A desk robot's front head shell (150 a year) carries everything through a 750 mm fall, 70 N thumb presses on screen and buttons, and 20 N on the charging plug. From the middle of the head's width and height, over the body's middle (x right, y rear, z up, mm), its face lies at y=-14.5 and its 60x40, R12 outline meets a lipped cover at y=8.7; inside sit a 27x27 display board (front y=-11.3, centre z=-2) with 26.7x19.3x1.7 glass up to z=7.5, its 0.96 inch lit area centred on x=z=0, and a 1.6 board seated at y=-2.48 by 2.2x10 screws at (±16.5,11.5), (-16.5,-5) and (16.5,-11.5), whose 8.94x3.16 socket stands upright in the left wall at y=0.7 and whose 13 wide nose reaches into that wall, to x=-28.65. A 19x1.2 switch board (outer face x=26.5, y=-10 to 8) brings 6x6 buttons at y=±3.7, z=3.5 and an 8.5x3.7 slide at z=-4.9 through the right wall, backed by a sliding 23x1.8 keeper; a 27x20x6 cell lies low at (-2.7,2.6), and a 25x15.5 body with wiring must be fixed below.

Nearly everything inside enters from the rear, so I print the shell in PETG, face down: seats, bosses and posts then stand upright, and the wall openings are short bridges. The face's R7 edge overhangs by more than 45 degrees in its first 2 mm, so it needs support from the bed. Walls are 2 mm. The roof is 2.8 mm over its middle 20 mm, where a hand bends it across the layers.

Four 1.2 mm pads carry the display board, so the glass hangs 0.3 mm behind the window's 1.2 mm rim. The screws form threads in 5 mm bosses with 1.75 mm pilots, 9.4 mm deep. Gussets brace the left pair against the plug.

On the right, two posts grow out of the wall, with 2.1 mm grooves for the keeper. A press on a button therefore returns into the same wall.

A 1.6 mm shelf carries the cell and stiffens the floor, with a groove for the leads. Below it, two lugs, 11 x 5 x 2.4 mm, locate the body and load its glue in shear. Their 45 degree fronts print without support and allow one way round only.

CAD program (CadQuery, mm):

```python
"""Head shell."""

import cadquery as cq

LUG_X, LUG_W, LUG_L, LUG_H = 8, 2.4, 11, 5  # two lugs under the head set the body square and load its glue in shear
HEAD_W, HEAD_H, HEAD_D = 60, 40, 31
CORNER_R, FRONT_R, REAR_R = 12, 7, 9
FACE_Y = -14.5
BACK_Y = FACE_Y + HEAD_D
SEAM_Y, SEAM_BREAK = 8.7, 0.2
WALL = 2
CROWN_W, CROWN_T = 20, 2.8  # the roof is thicker in its middle, where a hand bends it across the layers
FIT = 0.25  # a side, where pieces push into a print
ROOM = 0.3  # a side, round boards and glass
LEAD_IN = 0.3
INNER_X, INNER_Z, INNER_Y = HEAD_W / 2 - WALL, HEAD_H / 2 - WALL, FACE_Y + WALL
WINDOW_W, WINDOW_H, WINDOW_RIM = 24.7, 12.5, 1.2
BUTTON_PITCH, BUTTON_Z = 7.4, 3.5
SLIDE_Z = -4.9
PORT_Y, PORT_L, PORT_W = 0.7, 9.5, 3.7  # port and switch holes are wider by 0.5 to 0.6, for the print's scatter
LIP_L = 3
OLED_W = 27
OLED_Z = -2
GLASS_W = 26.7
GLASS_H = 19.3
GLASS_T = 1.7
GLASS_TOP = 7.5
GLASS_Y = FACE_Y + WINDOW_RIM + ROOM  # the glass hangs clear of the rim
OLED_Y = GLASS_Y + GLASS_T
FRAME_T, FRAME_H, PAD_W, PAD_H = 1.2, 2.4, 6.5, 3.3  # the display's seat
USB_H = 3.16
USB_RECESS, USB_OVERHANG = 0.15, 1.2  # a seated plug's body stands 0.45 off the mouth
USB_X = -HEAD_W / 2 + USB_RECESS
PCB_T = 1.6
MAIN_TOP_Y = PORT_Y - USB_H / 2
MAIN_SEAT_Y = MAIN_TOP_Y - PCB_T
SCREW_X = 16.5
SCREW_Z = 11.5
SCREW_LOW_Z = -5
BOARD_SCREWS = [(-SCREW_X, SCREW_LOW_Z), (SCREW_X, SCREW_Z)]
COVER_SCREWS = [(-SCREW_X, SCREW_Z), (SCREW_X, -SCREW_Z)]
SCREWS = BOARD_SCREWS + COVER_SCREWS
MAIN_LEFT = USB_X + USB_OVERHANG
MAIN_NOSE_W = 13
BOSS_D, PILOT_D, PILOT_L = 5, 1.75, 9.4
GUSSET_L, GUSSET_T = 6, 1.6
SWITCH_H = 3.5
TACT_W = 6
SLIDE_L = 8.5
SLIDE_W = 3.7
SWITCH_T = 1.2
SWITCH_TOP_X = HEAD_W / 2 - SWITCH_H
SWITCH_BACK_X = SWITCH_TOP_X - SWITCH_T
SWITCH_FRONT = -10
SWITCH_HALF = 9.5
BUTTONS = [(s * BUTTON_PITCH / 2, BUTTON_Z) for s in (-1, 1)]
SEAT_PLAY, SEAT_Z, STOP_X = 0.2, 8.2, 17.5
KEEPER_T = 1.8
KEEPER_HALF = 11.5
KEEPER_FRONT = -10.8
KEEPER_X = SWITCH_BACK_X - KEEPER_T
POST_WALL, POST_LEAD = 1.8, 0.6
POST_X, POST_Z, POST_GAP = KEEPER_X - POST_WALL, KEEPER_HALF + ROOM + POST_WALL, 2 * (SWITCH_HALF + ROOM)
CELL_L = 27
CELL_X = -2.7
CELL_ROOM = 0.5
SHELF_H, GROOVE_W = 1.6, 3
CELL_Z = SHELF_H - INNER_Z
PLUG_HOLE_W, PLUG_HOLE_L, PLUG_HOLE_Y = 6.5, 4.5, 0.8  # the 4 x 2.8 plug of the body's sounder passes up through the head's floor


def across(y, x=0, z=0):
    """The plane parallel to the face at y: sketch in x and z; extrusions run forward."""
    return cq.Workplane("XZ", origin=(x, y, z))


def head_form(inset):
    """The head as one solid, made smaller all round by inset."""
    return (
        across(BACK_Y - inset)
        .rect(HEAD_W - 2 * inset, HEAD_H - 2 * inset)
        .extrude(HEAD_D - 2 * inset)
        .edges("|Y").fillet(CORNER_R - inset)
        .faces("<Y").edges().fillet(FRONT_R - inset)
        .faces(">Y").edges().fillet(REAR_R - inset)
    )


def side_profile(x, corners):
    """A polygon of (y, z) corners in the plane at x."""
    return cq.Workplane("YZ", origin=(x, 0, 0)).polyline(corners).close()


def lead_in(mouth, width, height, size=LEAD_IN):
    """The chamfer at the mouth of a rectangular opening that runs in along the plane's z."""
    return (
        mouth.rect(width + 2 * size, height + 2 * size)
        .workplane(offset=size)
        .rect(width, height)
        .loft()
    )


def block(x0, x1, y0, y1, z0, z1):
    return cq.Workplane("XY", origin=(x0, y0, z0)).box(x1 - x0, y1 - y0, z1 - z0, centered=False)


def lug_corners(top, play):
    """Square at the rear and sloped at the front: it prints without support and fits one way only."""
    front, rear, low = -LUG_L / 2 - play, LUG_L / 2 + play, top - LUG_H - play
    return [(front, top), (rear, top), (rear, low), (front + LUG_H, low)]


def keeper_posts():
    """Above and below the switch board. They grow out of the wall, so that a press on a button comes back into it."""
    seat_x = SWITCH_TOP_X + SEAT_PLAY
    section = [
        (POST_X, POST_Z),
        (HEAD_W / 2, POST_Z),
        (HEAD_W / 2, SEAT_Z),
        (seat_x, SEAT_Z),
        (seat_x, POST_GAP / 2),
        (POST_X + POST_LEAD, POST_GAP / 2),
        (POST_X, POST_GAP / 2 + POST_LEAD),
    ]
    post = across(SEAM_Y - ROOM).polyline(section).close().extrude(HEAD_D)
    # stops for the board's front edge
    post = post.union(block(STOP_X, HEAD_W / 2, FACE_Y, SWITCH_FRONT - FIT, SEAT_Z - 1, POST_GAP / 2))
    post = post.intersect(head_form(WALL / 2))

    groove_x = KEEPER_X + (KEEPER_T + ROOM) / 2
    groove = (
        across(SEAM_Y - ROOM, x=groove_x, z=(SWITCH_HALF + KEEPER_HALF + ROOM) / 2)
        .rect(KEEPER_T + ROOM, KEEPER_HALF + ROOM - SWITCH_HALF)
        .extrude(SEAM_Y - KEEPER_FRONT)
    )
    post = post.cut(groove)
    post = post.cut(lead_in(across(SEAM_Y - ROOM, x=groove_x), KEEPER_T + ROOM, 2 * (KEEPER_HALF + ROOM)))
    return post.mirror("XY", union=True)


shell = head_form(0).cut(head_form(WALL))
shell = shell.cut(
    across(SEAM_Y)
    .rect(HEAD_W - 2 * WALL, HEAD_H - 2 * WALL)
    .extrude(SEAM_Y)
    .edges("|Y").fillet(CORNER_R - WALL)
)
shell = shell.intersect(block(-HEAD_W, HEAD_W, FACE_Y - 1, SEAM_Y, -HEAD_H, HEAD_H))
shell = shell.newObject(shell.faces(">Y").val().outerWire().Edges()).chamfer(SEAM_BREAK)
shell = shell.newObject(shell.faces(">Y").val().innerWires()[0].Edges()).chamfer(LEAD_IN)

# Crown
crown = (
    across(SEAM_Y - LIP_L - ROOM, z=HEAD_H / 2 - (CROWN_T + WALL / 2) / 2)
    .rect(CROWN_W, CROWN_T - WALL / 2)
    .extrude(HEAD_D)
    .intersect(head_form(WALL / 2))
)
shell = shell.union(crown)

# Display seat: a frame round its board, and a pad under each corner
frame_in = OLED_W + 2 * ROOM
frame_out = OLED_W + 2 * (ROOM + FRAME_T)
shell = shell.union(
    across(INNER_Y + FRAME_H, z=OLED_Z)
    .rect(frame_out, frame_out)
    .rect(frame_in, frame_in)
    .extrude(FRAME_H)
)
shell = shell.cut(lead_in(across(INNER_Y + FRAME_H, z=OLED_Z), frame_in, frame_in))
shell = shell.union(
    across(OLED_Y, z=OLED_Z)
    .rarray(frame_in - PAD_W, frame_in - PAD_H, 2, 2)
    .rect(PAD_W, PAD_H)
    .extrude(OLED_Y - INNER_Y)
)

# Window, with a pocket behind it for the whole glass
shell = shell.cut(
    across(INNER_Y, z=GLASS_TOP - GLASS_H / 2)
    .rect(GLASS_W + 2 * ROOM, GLASS_H + 2 * ROOM)
    .extrude(WALL - WINDOW_RIM)
)
shell = shell.cut(across(INNER_Y).rect(WINDOW_W, WINDOW_H).extrude(WALL).edges("|Y").fillet(0.3))

# Bosses for the main board's screws, which form their own thread and stay tight in it; gussets on the left pair take the push and pull of the USB plug
shell = shell.union(
    across(MAIN_SEAT_Y)
    .pushPoints(SCREWS)
    .circle(BOSS_D / 2)
    .extrude(MAIN_SEAT_Y - INNER_Y + 0.2)
    .faces(">Y").edges().chamfer(LEAD_IN)
)
for x, z in (at for at in SCREWS if at[0] < 0):
    shell = shell.union(
        cq.Workplane("XY", origin=(0, 0, z))
        .polyline([
            (x, INNER_Y),
            (x, MAIN_SEAT_Y - 1),
            (x - BOSS_D / 2, MAIN_SEAT_Y - 1),
            (x - BOSS_D / 2 - GUSSET_L, INNER_Y),
        ])
        .close()
        .extrude(GUSSET_T / 2, both=True)
    )
shell = (
    shell.copyWorkplane(cq.Workplane("ZX", origin=(0, MAIN_SEAT_Y, 0)))
    .pushPoints([(z, x) for x, z in SCREWS])
    .cskHole(PILOT_D, PILOT_D + 2 * LEAD_IN, 90, PILOT_L)
)

# Left wall: the upright port, and a groove for the main board's nose
for y, width, height, depth in (
    (PORT_Y, PORT_W, PORT_L, WALL),
    (MAIN_TOP_Y - PCB_T / 2, PCB_T + 2 * ROOM, MAIN_NOSE_W + 2 * ROOM, ROOM - MAIN_LEFT - INNER_X),
):
    mouth = cq.Plane((-INNER_X, y, 0), (0, 1, 0), (-1, 0, 0))
    shell = shell.cut(cq.Workplane(mouth).rect(width, height).extrude(depth))
    shell = shell.cut(lead_in(cq.Workplane(mouth), width, height))

# Right wall: the switch board's seat between two grooved posts, two button holes and the slide switch's slot
shell = shell.union(keeper_posts())
for y, z, width, height in (*[(*at, TACT_W, TACT_W) for at in BUTTONS], (0, SLIDE_Z, SLIDE_L, SLIDE_W)):
    mouth = cq.Plane((INNER_X, y, z), (0, 1, 0), (1, 0, 0))
    shell = shell.cut(cq.Workplane(mouth).rect(width + 2 * FIT, height + 2 * FIT).extrude(WALL))
    shell = shell.cut(lead_in(cq.Workplane(mouth), width + 2 * FIT, height + 2 * FIT))

# Floor: a shelf that carries the cell and stiffens the floor over the body, a hole and a groove for the sounder's leads, and the body's lugs
rear = SEAM_Y - LEAD_IN
shelf = [
    (INNER_Y + 1, CELL_Z),
    (rear - SHELF_H, CELL_Z),
    (rear, -INNER_Z),
    (rear, -INNER_Z - WALL / 2),
    (INNER_Y + 1, -INNER_Z - WALL / 2),
]
shell = shell.union(
    side_profile(CELL_X, shelf)
    .extrude(CELL_L / 2 + CELL_ROOM, both=True)
    .intersect(head_form(WALL / 4))
)
shell = shell.cut(block(-GROOVE_W / 2, GROOVE_W / 2, INNER_Y + FRAME_H, PLUG_HOLE_Y, -INNER_Z, CELL_Z))
shell = shell.cut(
    cq.Workplane("XY", origin=(0, PLUG_HOLE_Y, CELL_Z))
    .rect(PLUG_HOLE_W, PLUG_HOLE_L)
    .extrude(-SHELF_H - WALL)
    .edges("|Z").fillet(1)
)
for side in (-1, 1):
    shell = shell.union(side_profile(side * LUG_X, lug_corners(-HEAD_H / 2, 0)).extrude(LUG_W / 2, both=True))

result = shell
```
